Under each track beam of a slope mower swings a bogie with two rollers. This piece hangs the bogie's pivot, and the pin that limits its swing, from the beam. Datum: the pivot's axis.

1. The beam is a 60 mm round steel tube that rises 3.5 degrees to the rear; its axis passes 69 mm above the pivot.
2. The pivot's boss, 40 mm in diameter, and the stop pin, 30 mm, are welded in. The stop pin is 55 mm in front, level with the pivot.
3. With half the machine on the rear roller, the pivot pushes up with 10.7 kN and the stop pin pulls down with 8.3 kN, the latter 61 mm to one side of the beam's middle.
4. The track's guide horns pass below and leave a 32 mm gap; its inner face is 67 mm under the pivot.
5. Mud and stones; 400 a year.

One upright plate under the middle of the beam stays clear of the guide horns and holds both round pieces at their exact distance, since the laser cuts both seats in one go. The holes are 0.3 mm over boss and pin, enough to slip them in before welding.

The stop pin decides the thickness, because its load sits well to one side: 8.3 kN × 61 mm = 506 N·m bends the plate sideways. I count only the front 66 mm of the plate, up to halfway between the seats. At 12 mm thick that is 1.58 cm³ and 320 MPa, a thin margin under the 355 MPa yield; at 8 mm it would be 720 MPa. I use S355, which welds well to the beam.

The plate is 157 mm long at the beam, for a long weld, and tapers downwards. Its lower corners are rounded 24 and 28 mm, and it ends about 31 mm under the pivot, clear of the track.

The model, in OpenSCAD:

```openscad
// Keel. The origin is the axis of the track's front wheel (the idler), on the beam's axis; x runs to the rear along the beam, y up and square to it, z through the plate. The bogie's pivot is at x 472.2, y -69.0.

$fn = 96;

TRACK_T = 28;
IDLER_D = 214;
IDLER_Y = -381.5;
IDLER_Z = TRACK_T + IDLER_D / 2;
BOGIE_Y = 94;
BOGIE_Z = 95;
HUB_D = 40;
STOP_AT = -55;
STOP_D = 30;
BEAM_D = 60;
BEAM_RISE = 3.5;
KEEL_T = 12;
eps = 0.01;

function to_beam(y, z) =
    let (dy = y - IDLER_Y, dz = z - IDLER_Z)
    [dy * cos(BEAM_RISE) + dz * sin(BEAM_RISE), dz * cos(BEAM_RISE) - dy * sin(BEAM_RISE)];

// The arc of radius r that rounds corner p, between its neighbours a and b, counterclockwise.
function corner(a, p, b, r) =
    let (
        to_a = (a - p) / norm(a - p),
        to_b = (b - p) / norm(b - p),
        half = acos(to_a * to_b) / 2,
        centre = p + (to_a + to_b) / norm(to_a + to_b) * r / sin(half),
        first = p + to_a * r / tan(half) - centre,
        start = atan2(first.y, first.x),
        sweep = 180 - 2 * half,
        steps = ceil($fn * sweep / 360)
    )
    [for (i = [0:steps]) centre + r * [cos(start + sweep * i / steps), sin(start + sweep * i / steps)]];

// Round holes through the plate.
module holes(d, centres) {
    for (c = centres)
        translate([c.x, c.y, -eps])
            cylinder(d = d, h = KEEL_T + 2 * eps);
}

pivot = to_beam(BOGIE_Y, BOGIE_Z);
stop = to_beam(BOGIE_Y + STOP_AT, BOGIE_Z);
top = -BEAM_D / 2;

module keel() {
    front = [stop.x - 44, top];
    low_front = stop + [-26, -29];
    low_rear = pivot + [28, -33];
    rear = [pivot.x + 58, top];

    difference() {
        linear_extrude(KEEL_T)
            polygon(concat(
                [front],
                corner(front, low_front, low_rear, 24),
                corner(low_front, low_rear, rear, 28),
                [rear]
            ));
        holes(HUB_D + 0.3, [pivot]);
        holes(STOP_D + 0.3, [stop]);
    }
}

keel();
```
